Left-hand upright of a small machine's bridge, joining the base to a crossbeam and hiding the motor leads. 500 a year.

Positions on the inner face are (distance behind its centre line, height above its foot), in mm.
- Base: M6 threads at (±43, 14) and (±43, 75); 4 mm dowels at (±38, 44); a 20 mm cable hole at (0, 44).
- Beam: M5 threads at (−45, 332), (−45, 434), (−11, 334) and (−11, 432); dowels at (−10.5, 348) and (−10.5, 418). Leads leave at (10, 344). The beam's top is at 439.
- Base pad and beam end both bear on this face. Dowels stand out 4 mm.
- A cap closes the top with two M3 screws, 13 mm from the inner face and 24 mm either side of the centre line.
- The head's drive pushes each upright sideways with up to 47 N at the beam; bending should stay below 0.02 mm.
- Apart from the cap's, no screw heads may show outside.

Leads inside and stiffness sideways both point to a hollow section, so the post is a 444 mm length of 6063-T6 extrusion, 25 x 108 mm, drilled from both sides.

The inner wall is 6 mm because the bolts' heads bear on it; the outer is 4 mm. Holding these walls apart gives about 109,000 mm⁴. Over the free 257 mm between base and beam bolts, with both ends held, 47 N bends it 0.009 mm. A solid 10 mm plate has 9,000 mm⁴ and would move about twelve times as far.

Two 7 mm webs make three chambers. The leads use the middle one, through two 18 mm holes. The webs' ends take the cap's M3 threads.

Bolts go in through eight 11 mm holes in the outer wall, which plugs can close. The dowel holes are 4.04 mm, so the post slides on. Two shallow grooves run down the inner face.

The model, in CadQuery:

```python
"""Left post."""

import math
import cadquery as cq

PITCH = {3: 0.5, 4: 0.7, 5: 0.8, 6: 1.0}
CLEAR = {3: 3.4, 4: 4.5, 5: 5.5, 6: 6.6}
DOWEL_SLIP = 4.04
FOOT_H = 20
POST_T = 25
POST_W = 108
POST_Y = 499
POST_TOP = 464
POST_WALL, POST_SKIN, POST_GROOVE, POST_CHAMFER, POST_PORT, ACCESS_D = 6, 4, 24, 3, 13, 11
POST_BOLTS = [(POST_Y + y, z) for y in (-43, 43) for z in (34, 95)]
POST_DOWELS = [(POST_Y + y, 64) for y in (-38, 38)]
DUCT_D, DUCT_LOW, DUCT_HIGH = 18, (POST_Y, 64), (509, 364)  # cable holes
BEAM_Y = 484
BEAM_Z = 403
BEAM_PORTS = [(s * v, w) for s in (-1, 1) for v, w in ((51, 30), (49, -4))]
BEAM_DOWELS = [(-35, -4.5), (35, -4.5)]


def tan(degrees):
    return math.tan(math.radians(degrees))


def drilled(points, d, depth, x=0):
    """Cutters for holes along x, at points (y, z) of the machine."""
    places = [(y - POST_Y, z - FOOT_H) for y, z in points]
    return cq.Workplane("YZ", origin=(x, 0, 0)).pushPoints(places).circle(d / 2).extrude(depth)


def tapped(size, depth):
    """Blind threads, drilled three pitches deeper."""
    r, core, floor = size / 2, (size - PITCH[size]) / 2, -depth - 3 * PITCH[size]
    profile = [(0, 0), (r, 0), (r, -depth), (core, -depth), (core, floor), (0, floor - core * tan(20))]
    return cq.Workplane("XZ").polyline(profile).close().revolve(360, (0, 0, 0), (0, 1, 0))


POST_VOIDS = [(3 - POST_W / 2, -POST_GROOVE - 3.5), (3.5 - POST_GROOVE, POST_GROOVE - 3.5), (POST_GROOVE + 3.5, POST_W / 2 - 3)]
BEAM_BOLTS, BEAM_PINS = ([(BEAM_Y - w, BEAM_Z + v) for v, w in holes] for holes in (BEAM_PORTS, BEAM_DOWELS))
POST_L = POST_TOP - FOOT_H


def make_left_post():
    """x = 0 is the inner face. The bolts' heads bear on the inner wall, behind access holes."""
    post = (
        cq.Workplane(origin=(-POST_T, 0, 0))
        .box(POST_T, POST_W, POST_L, centered=(False, True, False))
        .edges("|Z and <X").chamfer(POST_CHAMFER)
        .edges("|Z and (not >X)").fillet(1)
        .edges("|Z and >X").fillet(0.5)
    )
    grooves = cq.Workplane().pushPoints([(0, -POST_GROOVE), (0, POST_GROOVE)]).rect(6, 4).extrude(POST_L)
    post = post.cut(grooves)
    for a, b in POST_VOIDS:
        void = (
            cq.Workplane(origin=(POST_SKIN - POST_T, a, 0))
            .box(POST_T - POST_SKIN - POST_WALL, b - a, POST_L, centered=False)
            .edges("|Z").fillet(1)
        )
        post = post.cut(void)
    post = (
        post.cut(drilled(POST_BOLTS, CLEAR[6], -POST_WALL))
        .cut(drilled(BEAM_BOLTS, CLEAR[5], -POST_WALL))
        .cut(drilled(POST_DOWELS + BEAM_PINS, DOWEL_SLIP, -POST_WALL))
        .cut(drilled([DUCT_LOW, DUCT_HIGH], DUCT_D, -POST_WALL))
        .cut(drilled(POST_BOLTS + BEAM_BOLTS, ACCESS_D, POST_SKIN + 1, x=-POST_T))
    )
    for y in (-POST_GROOVE, POST_GROOVE):
        post = post.cut(tapped(3, 7).translate((-POST_PORT, y, POST_L)))
    return post


result = make_left_post()
```
